- One of four series coils in a phase of a stepper motor; current must circle it in the opposite sense to the coil before it.
- Datum: the pole's centre line along X from the motor axis; heights from the stack's rear face.
- Insulated pole: 7.6 mm wide; stack 55 long with a 0.8 plate on each end.
- Room in the slot: 20.3 to 24.3 mm from the axis, up to 7.2 from the centre line. End turns stay under 4.7 mm high.
- Both ends finish at the rear, to run on to the next coils.
- At least 75 ampere-turns at 3 A, and at most 0.27 ohm cold.
- Iron at up to 100 °C; copper limit 130 °C.
- The slot opens to the bore by only 2.2 mm.
- 400,000 a year.

A finished coil can't pass a 2.2 mm slot mouth, so a needle winds this one in place through the bore.

Enamelled copper of 0.6 mm at a pitch of 0.65 gives six rows in the 4 mm of radial room. Five layers reach 7.0 mm from the centre line. Six rows by five layers would be 30 turns, but each of the four changes of layer costs half a turn. That leaves 28 turns, or 84 ampere-turns at 3 A. The wire is about 3.85 m long, so it has 0.0175 × 3.85/0.283 = 0.24 ohm.

Each turn steps one row along, outward in one layer and inward in the next. The step is made in the end turns, and the legs in the slot stay straight. Bends grow from 0.9 mm radius by one pitch a layer, and the outermost end turns stand 4.1 mm high. The start stands one row inside the layers, clear of them. Varnish trickled in afterwards bonds the turns and carries their heat to the iron.

The model, in CadQuery:

```python
"""Right coil."""

import cadquery as cq
from math import cos, pi, radians, sin, tan

STACK = 55
YOKE = 25.6  # from the axis to the bottom of the slots
NECK = 5
LINER = 1
LINER_PLAY = 0.05
LINER_DRAFT = 0.5
LINER_LENGTH = STACK / 2 - 0.3  # both formers seat even on a short stack
LINER_INSET = LINER_PLAY + LINER
LINER_LEAN = LINER_LENGTH * tan(radians(LINER_DRAFT))
PLATE = 0.8
WIRE, WIRE_PITCH, WIRE_EASE = 0.6, 0.65, 0.2
ROWS, LAYERS = 6, 5
WIRE_INSET = LINER_INSET + LINER_LEAN + WIRE / 2  # from the iron to the nearest wire's middle
FIRST_ROW = YOKE - WIRE_INSET - (ROWS - 1) * WIRE_PITCH
FIRST_LEG = NECK / 2 + WIRE_INSET
FIRST_CROWN, FIRST_BEND = PLATE + 0.4, 0.9
START_ROW = -1  # the wire's start stands clear of the layers
FIRST_SHARE = 0.25  # of the step to the next row, taken in an end turn's first bend
TAIL = 2.4  # of a coil's two ends, over the stack


def coil_corners(hand):
    """The wire's way round a pole that lies along X, as (point, bend radius); z = 0 is the stack's rear face.

    Each layer steps one row a turn, outward and inward by turns. hand is 1 or -1, the sense of winding.
    """
    legs = [(0, START_ROW, -1)] + [(0, row, side) for row in range(ROWS) for side in (1, -1)]
    for layer in range(1, LAYERS):
        _, row, side = legs[-1]
        legs.append((layer, row, -side))
        legs += [(layer, row + (-1) ** layer * k, s) for k in range(1, ROWS) for s in (side, -side)]

    def corner(leg, z):
        layer, row, side = leg
        point = cq.Vector(FIRST_ROW + row * WIRE_PITCH, hand * side * (FIRST_LEG + layer * WIRE_PITCH), z)
        return point, FIRST_BEND + layer * WIRE_PITCH

    corners = [corner(legs[0], TAIL)]
    for k, (leg, following) in enumerate(zip(legs, legs[1:])):
        crown = FIRST_CROWN + following[0] * WIRE_PITCH
        z = -STACK - crown if k % 2 else crown
        corners += [corner(leg, z), corner(following, z)]
    return corners + [corner(legs[-1], TAIL)]


def coil_bends(hand):
    """Each bend as (start, end, direction in, direction out, radius). The step to the next row is shared by the two bends of an end turn."""
    corners, bends = coil_corners(hand), []
    for (before, _), (here, radius), (after, _) in zip(corners, corners[1:], corners[2:]):
        arrive, leave = (cq.Vector(0, v.y, v.z).normalized() for v in (here - before, after - here))
        start = here - arrive * radius + cq.Vector((before.x - here.x) * (1 - FIRST_SHARE), 0, 0)
        end = here + leave * radius + cq.Vector((after.x - here.x) * FIRST_SHARE, 0, 0)
        bends.append((start, end, arrive, leave, radius))
    return bends


def rising_bend(start, end, arrive, leave, radius):
    """A quarter turn of a helix, eased into the straights on both sides."""
    step, ease = cq.Vector(end.x - start.x, 0, 0), WIRE_EASE / radius
    angles = [ease + (pi / 2 - 2 * ease) * k / 4 for k in range(5)]
    points = [start + (arrive * sin(a) + leave * (1 - cos(a))) * radius + step * (2 * a / pi) for a in angles]
    ways = [((arrive * cos(a) + leave * sin(a)) * radius + step * (2 / pi)).normalized() for a in angles]
    return cq.Edge.makeSpline(
        [start - arrive * WIRE_EASE, *points, end + leave * WIRE_EASE],
        tangents=[arrive, *ways, leave],
        scale=False,
    )


hand = 1

first, *_, last = (point for point, _ in coil_corners(hand))

edges = []
here = first
for start, end, arrive, leave, radius in coil_bends(hand):
    if start.x == end.x:
        bend = cq.Edge.makeTangentArc(start, arrive, end)
    else:
        bend = rising_bend(start, end, arrive, leave, radius)
    edges += [cq.Edge.makeLine(here, bend.startPoint()), bend]
    here = bend.endPoint()
edges.append(cq.Edge.makeLine(here, last))
path = cq.Wire.assembleEdges(edges)

result = (
    cq.Workplane(cq.Plane(origin=first.toTuple(), xDir=(1, 0, 0), normal=(0, 0, -1)))
    .circle(WIRE / 2)
    .sweep(path, transition="transformed")
)
```
